Round a robot's shoulder reducer, cables lie in a loose coil that tightens as the arm swings; this part keeps them from catching on what is inside. It stands on a steel mount, whose face is the datum. Inside it are the reducer's flange, 159 mm across, with screw heads up to 30 mm, the reducer's body of 136 mm up to 44 mm, and from 46 mm on a turning boss of 132 mm, which ends at a plate at 119 mm.

The coil lies from about 35 to 117 mm up, and its innermost lead can close in to a radius of 73 mm. A cable clamp, 58 mm long and 10 mm high, or 13 mm with its rubber lip and screw heads, stands on the mount at one side and reaches in to 81 mm from the axis. Eleven M8 screws hold the mount, 93 mm from the axis and every 30° save at the clamp; their heads stand on its face, 13 mm across and 8 mm high. The cables rub lightly through millions of swings; 200 parts are needed a year.

Cables that rub for years want a smooth, slippery surface without edges, so I mould the drum in PA6, open at both ends, with a 2.2 mm wall, 2.8 mm in the cone.

Two diameters are needed. A skirt of 82.5 mm radius at its top clears the reducer's flange and screws. A cone then leads to a barrel that tapers from about 72 to 71 mm, between the 66 mm boss and the coil at 73 mm. Inside, the boss has nearly 3 mm of air, and the reducer's body 2 mm. The drum is 113 mm high and stays 6 mm off the turning plate. The coil reaches 4 mm past its upper rim and can rub there, where a sharp edge would chafe the cables, so the rim's outer edge is rounded to 1 mm.

A notch in the skirt, about 62 mm wide and 14 mm high, goes round the cable clamp. Three ears at the foot, 3 mm thick, take M4 screws outside the skirt.

Everything narrows away from the foot, so the mould opens straight without slides. The barrel has 1° of draft; skirt and notch have 3°, because there the mould halves shut on each other.

CAD program (CadQuery, mm):

```python
"""Coil drum. Its skirt stands on the shoulder mount by three ears. Its axis is y: the mount's face lies at y = 68, and the drum rises from it toward +y."""

import math
import cadquery as cq

CLEAR = {3: 3.4, 4: 4.5, 5: 5.5, 6: 6.6, 8: 9, 10: 11, 12: 13.5}
BARREL_BORE = 105
SHOULDER_SEAT = 52
SHOULDER_MOUNT_T = 16
SHOULDER_FLANGE = SHOULDER_SEAT + SHOULDER_MOUNT_T
SHOULDER_PASS = -30  # where the trunk cables cross the mount
ARM_PLATE = 187
TRUNK_COLLAR_LENGTH, TRUNK_COLLAR_T = 58, 10
COIL_DRUM_R, COIL_SKIRT_R, COIL_DRUM_WALL, COIL_DRUM_CONE, COIL_DRUM_END = 71, 82.5, 2.2, (SHOULDER_FLANGE + 32, SHOULDER_FLANGE + 37.5), ARM_PLATE - 6  # each radius at its narrow end
COIL_DRUM_DRAFT, SHUT_OFF_DRAFT = 1, 3  # the barrel; the skirt and its notch, where the halves of the mould shut on each other
COIL_EAR_ANGLES, COIL_EAR_R, COIL_EAR_W, COIL_EAR_T = (45, 165, 255), 90, 12, 3
COIL_EAR_SCREW = 4


def polar(radius, angle):
    """A point on the ZX plane, its angle taken from x toward z."""
    a = math.radians(angle)
    return radius * math.sin(a), radius * math.cos(a)


def coil_drum_form(inset, rise, radii):
    """The outside of the drum, or its hollow: a skirt, a cone and the barrel."""
    low, high = (level + rise for level in COIL_DRUM_CONE)
    lean, skirt_lean = (math.tan(math.radians(angle)) for angle in (COIL_DRUM_DRAFT, SHUT_OFF_DRAFT))
    skirt, barrel = COIL_SKIRT_R - inset, COIL_DRUM_R - inset
    corners = [
        (0, SHOULDER_FLANGE),
        (skirt + (low - SHOULDER_FLANGE) * skirt_lean, SHOULDER_FLANGE),
        (skirt, low),
        (barrel + (COIL_DRUM_END - high) * lean, high),
        (barrel, COIL_DRUM_END),
        (0, COIL_DRUM_END),
    ]
    profile = cq.Sketch().polygon(corners + corners[:1])
    for (u, v), radius in zip(corners[2:], radii):
        profile = profile.vertices(cq.selectors.NearestToPointSelector((u, v, 0))).fillet(radius).reset()
    return cq.Workplane("XY").placeSketch(profile).revolve(360, (0, 0, 0), (0, 1, 0))


foot = cq.Workplane("ZX", origin=(0, SHOULDER_FLANGE, 0))

drum = coil_drum_form(0, 2, (3, 4, 1))  # the last rounds the upper rim, where the coil can rub

# the ears
ear_start = COIL_SKIRT_R - COIL_EAR_W
for angle in COIL_EAR_ANGLES:
    ear = (
        foot.pushPoints([polar((ear_start + COIL_EAR_R) / 2, angle)])
        .slot2D(COIL_EAR_R - ear_start + COIL_EAR_W, COIL_EAR_W, 90 - angle)
        .extrude(COIL_EAR_T, taper=COIL_DRUM_DRAFT)
    )
    drum = drum.union(ear)

# the hollow, with the notch round the trunks' collar
end = TRUNK_COLLAR_LENGTH / 2 + 2
notch = (
    foot.transformed(rotate=(0, 0, 90 - SHOULDER_PASS))
    .center(BARREL_BORE / 2, 0)
    .rect(BARREL_BORE, 2 * end)
    .extrude(TRUNK_COLLAR_T + 4, taper=SHUT_OFF_DRAFT)
)
drum = drum.cut(coil_drum_form(COIL_DRUM_WALL, 0, (1, 6))).cut(notch)

# the screw holes in the ears
holes = (
    foot.pushPoints([polar(COIL_EAR_R, angle) for angle in COIL_EAR_ANGLES])
    .circle(CLEAR[COIL_EAR_SCREW] / 2)
    .extrude(COIL_EAR_T)
)

result = drum.cut(holes)
```
